Design the piece that sends the side light of an LED field forward and hides the battery from view, in a sealed outdoor flood light. Datum: centre of the housing's front rim, z rearwards, mm.

The board's face is at z 40 and carries bare live copper. The LED field is 77 x 34, centred on (0, 35). The room inside the housing is 166 x 130 at the level of the fixings, with 5.5 corners. Four cast posts end at z 6.3, at (±79, ±45), and take M3 screws with 7 mm washers. The glass begins at z 1, and screw head and washer need 2.9.

Battery straps come forward to z 11.2, between y -50.3 and -14.7. Apart from its own weight it carries no load. The air inside can pass 60 °C. 60,000 a year.

It needs a bright, thin, complicated shape and little strength, so it is injection-moulded in PC-ABS, which stands the heat, and then vacuum-metallised. The wall is 1.6 mm throughout.

A plate of 164.9 x 128.9 closes the front of the housing with about 0.7 mm of room all round and covers the battery. It lies on the posts, with its front at z 4.7, so the screw heads stay 0.8 mm off the glass.

From the plate a funnel narrows from 148 x 74 to 86 x 46 at z 36.5. The metal coating conducts, so the throat stops 3.5 mm before the live board. The funnel's lower side slopes away from the battery and passes the straps with about 3 mm. Its steepest side still leans over 10 degrees, so the part leaves a plain two-part mould. Screw holes are 3.7 mm.

The model, in FreeCAD:

```python
"""Reflector. A funnel round the LEDs, in a plate that hides the battery."""

import FreeCAD as App
import Part
from FreeCAD import Vector

TUB_L = 170.5
TUB_W = 134.5
TUB_CORNER = 7.5
WALL = 2
SCREW_HOLE = 3.7
REFLECTOR_T, REFLECTOR_Z, THROAT_Z = 1.6, 4.7, 36.5
MOUTH, THROAT = (74, -14, 60), (43, 8, 54)  # half length, lower and upper edge
MOUTH_CORNER, THROAT_CORNER = 8, 3
REFLECTOR_SCREWS = [(x, y) for x in (-79, 79) for y in (-45, 45)]


def rounded_rectangle(x, y0, y1, z, r):
    """A wire at height z, from -x to x and y0 to y1, with corners of radius r."""
    centres = [(x - r, y1 - r), (r - x, y1 - r), (r - x, y0 + r), (x - r, y0 + r)]
    arcs = [
        Part.makeCircle(r, Vector(cx, cy, z), Vector(0, 0, 1), 90 * i, 90 * (i + 1))
        for i, (cx, cy) in enumerate(centres)
    ]
    edges = []
    for arc, following in zip(arcs, arcs[1:] + arcs[:1]):
        edges += [arc, Part.makeLine(arc.Vertexes[-1].Point, following.Vertexes[0].Point)]
    return Part.Wire(edges)


def funnel(wall):
    """The reflector's funnel, with its faces moved out by wall."""
    depth = THROAT_Z - REFLECTOR_Z
    dx, low, high = (wall * (1 + ((m - t) / depth) ** 2) ** 0.5 for m, t in zip(MOUTH, THROAT))
    sections = []
    for z, (x, y0, y1), corner in ((REFLECTOR_Z, MOUTH, MOUTH_CORNER), (THROAT_Z, THROAT, THROAT_CORNER)):
        sections.append(rounded_rectangle(x + dx, y0 - low, y1 + high, z, corner + wall))
    return Part.makeLoft(sections, True, True)


inset = WALL + 0.8
outline = rounded_rectangle(
    TUB_L / 2 - inset, inset - TUB_W / 2, TUB_W / 2 - inset, REFLECTOR_Z, TUB_CORNER - WALL
)
plate = Part.Face(outline).extrude(Vector(0, 0, REFLECTOR_T))
for x, y in REFLECTOR_SCREWS:
    plate = plate.cut(Part.makeCylinder(SCREW_HOLE / 2, REFLECTOR_T, Vector(x, y, REFLECTOR_Z)))

result = plate.fuse(funnel(REFLECTOR_T)).cut(funnel(0)).removeSplitter()
Part.show(result)
```
